Design the ring that moves cooling air through a drone's lift motor. Two identical rings are stacked on each motor's turning drum, and each drone has eight motors, so 320,000 rings are needed a year. Heights are from the drum's top face, radii from the motor axis.

- Four posts stand at 61 mm radius, 90° apart. They are 7.9 mm thick at the foot and taper to 6.8 mm at 22 mm height.
- A flat cover 164 mm across is screwed to the posts at 22 mm and closes the stack. The rings must not stand out past it.
- Air comes up through windows in the drum. These and the blade bosses reach out to 59 mm radius.
- Speed: up to 2,500 rpm. Half of the motors turn clockwise, half anticlockwise.
- Rain, dust and spray pass through with the air.

Both directions of rotation have to be served, so the 24 vanes are straight and radial. Curved vanes would need a second mould.

Each ring is 11 mm high, half of the space under the cover. A 1.2 mm floor carries the vanes, which are 1.3 mm thick and run from 65 to almost 82 mm radius. The 124 mm bore leaves the windows and bosses free. The posts' holes, 8.2 mm wide, break into this bore and become notches, which carry the ring round with the drum. The cover holds it down, so it has no fastening of its own.

PA6-GF30 is ample here. The rim moves at 0.082 × 262 = 21.5 m/s, and the hoop stress is 1,360 × 21.5² = 0.6 MPa. All features face one way and the vanes have 1° of draft, so a plain two-part mould makes the ring.

The model, in build123d:

```python
"""Fan ring. One tier of the cooling fan; notches key it on the drum's posts."""

from math import cos, radians, sin, tan
from build123d import *

DRAFT = 1.5
FAN_D = 164
FAN_BORE = 124
FAN_TIER = 11
FAN_WALL = 1.2
FAN_VANES = 24
COVER_SCREWS = (61, 4, 45)
ADD, CUT = Mode.ADD, Mode.SUBTRACT
MIDDLE = [(0, 0)]


def polar(radius, angle):
    return radius * cos(radians(angle)), radius * sin(radians(angle))


def circle_of(radius, count, start=0):
    return [polar(radius, start + 360 * k / count) for k in range(count)]


def rect(x0, x1, y0, y1):
    return [(x0, y0), (x1, y0), (x1, y1), (x0, y1)]


def inside_of(points, inset):
    """An anticlockwise outline, moved inward by a wall."""
    corners = [Vector(p) for p in points]
    normals = [Vector(0, 0, 1).cross(b - a).normalized() for a, b in zip(corners, corners[1:] + corners[:1])]
    return [p + (m + n) * (inset / (1 + m.dot(n))) for p, m, n in zip(corners, normals[-1:] + normals[:-1], normals)]


def lean(height, angle=DRAFT):
    return height * tan(radians(angle))


def prism(points, z0, z1, draft=0, r=0, inset=0, mode=ADD, on=Plane.XY):
    """Sketches the outline at z0, with corner radius r, and extrudes it to z1, narrowing by the draft."""
    way = 1 if z1 > z0 else -1
    points = [(x, way * y) for x, y in points]
    if sum(a[0] * b[1] - a[1] * b[0] for a, b in zip(points, points[1:] + points[:1])) < 0:
        points.reverse()
    with BuildSketch(Plane(on.offset(z0).origin, on.x_dir, on.z_dir * way)) as sketch:
        Polygon(*inside_of(points, inset), align=None)
        if r:
            fillet(sketch.vertices(), r)
    return extrude(sketch.sketch, amount=abs(z1 - z0), taper=draft, mode=mode)


def spun(profile, spots=MIDDLE, mode=ADD, on=Plane.XY, arc=360):
    """Revolves the (radius, z) profile about the plane's normal, at each spot."""
    with BuildSketch(Plane.XZ) as sketch:
        Polygon(*profile, align=None)
    shape = revolve(sketch.sketch, Axis.Z, arc, mode=Mode.PRIVATE).solid()
    return add([shape.moved(on.location * Pos(*spot)) for spot in spots], mode=mode)


def posts(spots, d, z0, z1, draft=0, mode=ADD, on=Plane.XY, arc=360):
    """Round posts of diameter d at z0, narrowing toward z1."""
    spun([(0, z0), (d / 2, z0), (d / 2 - lean(abs(z1 - z0), draft), z1), (0, z1)], spots, mode, on, arc)


def holes(spots, d, z0, z1, draft=0, on=Plane.XY):
    posts(spots, d, z0, z1, draft, CUT, on)


def round_pattern(feature, count, start=0, mode=ADD):
    add([feature.solid().rotate(Axis.Z, start + 360 * k / count) for k in range(count)], mode=mode)


with BuildPart() as ring:
    spun(rect(FAN_BORE / 2, FAN_D / 2, 0, FAN_WALL))
    vane = prism(rect(FAN_BORE / 2 + 3, FAN_D / 2 - 0.2, -0.65, 0.65), FAN_WALL, FAN_TIER, 1, mode=Mode.PRIVATE)
    round_pattern(vane, FAN_VANES, 180 / FAN_VANES)
    holes(circle_of(*COVER_SCREWS), 8.2, -1, 3)

result = ring.part
```
